In a fingertip haptic device this winding lies flat over a magnet and pushes it along the winding's own axis. It works in series with a second winding that is glued inside it.

- Datum: middle of the seat's underside; x is the winding's axis, z points away from the magnet.
- Seat: 9.3 mm between end walls, 11.3 between side rails. Two 45° flanks, whose planes meet z = 0 at y = ±4.94, rise outward and carry the winding. Its flat underside must lie at z = 0.
- Inner winding: 9.1 (x) × 10.6 (y) × 4.7 (z), corners R0.8, centred at z = 2.6, with 180 turns.
- A pad is glued to the flat top at z = 5.2.
- The pair needs 360 turns and about 22 ohm, and carries 0.68 A at peak.
- A 20 N press on the top passes through to the flanks.
- The winder takes 6 m of wire at most.
- Yearly need: 100.

The other half of the 360 turns falls to this winding, in a wall of barely 0.2 mm. Round wire would waste part of that, so I use square self-bonding copper wire, 0.09 mm bare and 0.1 over its coats. Two layers of 90 turns make a wall of 0.2 and a length of 9.1 mm, one wire's width of it for the slope of the turns.

A mean turn is about 30 mm, so 180 turns take 5.4 m, inside the winder's 6 m. The resistance is 5.4 × 0.0172 / 0.0081 = 11.5 ohm, half of what the pair needs.

It is wound on a rectangular mandrel and fused by heat. The outside is 11.1 × 5.2 mm. Its R1.05 corners just touch the 45° flanks while the underside lies at z = 0. The bore, 10.7 × 4.8, leaves 0.05 mm all round the inner winding for epoxy, which joins the two walls against the press.

The model, in CadQuery:

```python
"""Outer coil, drawn about its own middle, which lies 2.6 above the brief's datum.

z here is the winding's axis, the brief's x; x and y here are the brief's y and z.
"""

import cadquery as cq

WIRE_OVER = 0.1
WINDING_LAYERS = 2
WINDING_T = WINDING_LAYERS * WIRE_OVER
COIL_R = 1.05
OUTER_L, OUTER_W, OUTER_H = 9.1, 11.1, 5.2
length = OUTER_L
width = OUTER_W
height = OUTER_H
depth = 0


def rounded_block(inset):
    return (
        cq.Workplane("XY")
        .box(width - 2 * inset, height - 2 * inset, length)
        .edges("|Z")
        .fillet(COIL_R - inset)
    )


winding = rounded_block(depth).cut(rounded_block(depth + WINDING_T))

result = winding
```
